Can you do the seat pad for a hospital and airport wheelchair? Riders weigh up to 136 kg, many can't shift their weight easily, and staff wipe the seat between riders.

The pad lies on a flat metal pan, 410 wide and 400 long, whose top is 448 mm above the floor at the lowest of its four settings, 25 mm apart. The rider should sit 525 to 540 mm up. Four screw heads stand 3.5 mm proud of the pan, 8 mm across, at 196 mm either side of the middle. From the pad's centre they are 132 mm forward and 148 mm back. That centre lies 6 mm ahead of the pan's. A 1 mm thick switch mat lies under the rider. The armrests are 452 mm apart, and the backrest's shell stands 5 mm behind the pan. The pad must pull off for cleaning and stay put when somebody slides across it. 60 a year.

A sewn cover has seams that hold dirt, so I pour the pad in self-skinning foam. The closed skin comes from the mould and wipes clean. The foam's hardness is still open, and self-skinning foam is often firm. For riders who can't shift their weight it must be a soft seating grade, and the pressure under light and 136 kg riders must be measured before the series is poured.

The pad is 410 × 410 mm and 96 mm high. A trough 310 mm wide and 13 mm deep runs from front to back and keeps the rider in the middle. There the foam is 83 mm thick, which puts the unloaded seat at 531 mm. A soft pad sinks some 20 to 30 mm under a 136 kg rider, who then sits at 501 to 511 mm, 14 to 24 mm too low. So the seat must be pinned one step higher, which brings this rider to 526 to 536 mm. A 50 kg rider sinks only some 7 to 11 mm and then sits at 545 to 549 mm, 5 to 9 mm too high; on the lowest step it is 520 to 524 mm, 1 to 5 mm too low. With the hardness open, these are estimates. Before the mould is made, the sinking under both riders must be measured on a block of the chosen foam, and the pad's height set by it. One step suits both only if they sink no more than 15 mm apart; otherwise the seat post's steps must shrink from 25 to 15 mm, and staff set the height for each rider. The width leaves 21 mm to each armrest.

Up to 60 mm the sides lean in by 2° to leave the mould. There the outline steps in by 1.9 mm, which forms a welt. Above it the sides stand upright for at most 16 mm, which soft foam leaves without draft. The top edge is rounded by 20 mm so that it doesn't press into the thighs. The trough is cut first and the edge then rounded along it: the other way round, the trough would take up to 13 mm of the rounding away and leave a corner of about 110° in the middle of the front edge, just where the thighs lie. In the trough the rounding reaches down to 63 mm, so the welt lies 3 mm below it. The trough's long edges are rounded by 30 mm, so that the front edge runs through without a kink.

The underside is flat, for hook-and-loop tape. Four recesses, 11 mm across and 4 mm deep, clear the screw heads, so the pad lies flat on the pan.

CAD program (FreeCAD, mm):

```python
"""Seat cushion."""

import math

import FreeCAD as App
import Part
from FreeCAD import Vector

SIDES = (1, -1)
SEAT_X = 196
PAN_SCREWS = (-400, -120)
CUSHION, CUSHION_Y, CUSHION_DISH, WELT = (410, 410, 96), -268, 13, 2
TROUGH_EDGE = 30  # rounds the trough's long edges, so that the rim runs on without a kink


def hole(shape, d, z0, z1, at=((0, 0),)):
    """Cuts cylinders along z."""
    return shape.cut([Part.makeCylinder(d / 2, z1 - z0, Vector(x, y, z0)) for x, y in at])


def outline(w, d, corners, inset=0, z=0):
    """A rounded rectangle at height z, moved in by inset; corners: the radii at -y and at +y."""
    x, y = w / 2 - inset, d / 2 - inset
    front, back = corners[0] - inset, corners[1] - inset
    up = Vector(0, 0, 1)
    return Part.Wire([
        Part.makeLine(Vector(-x + front, -y, z), Vector(x - front, -y, z)),
        Part.makeCircle(front, Vector(x - front, -y + front, z), up, 270, 360),
        Part.makeLine(Vector(x, -y + front, z), Vector(x, y - back, z)),
        Part.makeCircle(back, Vector(x - back, y - back, z), up, 0, 90),
        Part.makeLine(Vector(x - back, y, z), Vector(-x + back, y, z)),
        Part.makeCircle(back, Vector(-x + back, y - back, z), up, 90, 180),
        Part.makeLine(Vector(-x, y - back, z), Vector(-x, -y + front, z)),
        Part.makeCircle(front, Vector(-x + front, -y + front, z), up, 180, 270),
    ])


def cushion(size, corners, edge, seam, trough, draft=2):
    """A pad on z = 0 with a trough in its rounded top, whose drafted border ends in a welt at the seam; corners: the radii at -y and at +y."""
    w, d, h = size

    def within(e):
        """Whether an edge runs along the trough, and not round the pad."""
        return max(abs(e.CenterOfMass.x), abs(e.CenterOfMass.y)) < 0.4 * w

    lean = seam * math.tan(math.radians(draft))
    border = Part.makeLoft([outline(w, d, corners), outline(w, d, corners, lean, seam)], True, True)
    border = border.makeFillet(0.75 * WELT, [e for e in border.Edges if e.CenterOfMass.z > 0.8 * seam])

    # the trough is cut before the rim is rounded, so that the rounding follows it
    top = Part.Face(outline(w, d, corners, 2 * WELT)).extrude(Vector(0, 0, h)).cut(trough)
    top = top.makeFillet(TROUGH_EDGE, [e for e in top.Edges if within(e)])
    top = top.makeFillet(edge, [e for e in top.Edges if e.CenterOfMass.z > 0.8 * h and not within(e)])
    return border.fuse(top).removeSplitter()


def hollow(width, depth, top):
    """A shallow trough along y, to cut a cushion with."""
    r = (width ** 2 / 4 + depth ** 2) / (2 * depth)
    return Part.makeCylinder(r, 600, Vector(0, -300, top - depth + r), Vector(0, 1, 0))


def make_seat_cushion():
    seat = cushion(CUSHION, (45, 35), 20, 60, hollow(310, CUSHION_DISH, CUSHION[2]))
    return hole(seat, 11, 0, 4, [(side * SEAT_X, y - CUSHION_Y) for side in SIDES for y in PAN_SCREWS])


result = make_seat_cushion()
Part.show(result)
```
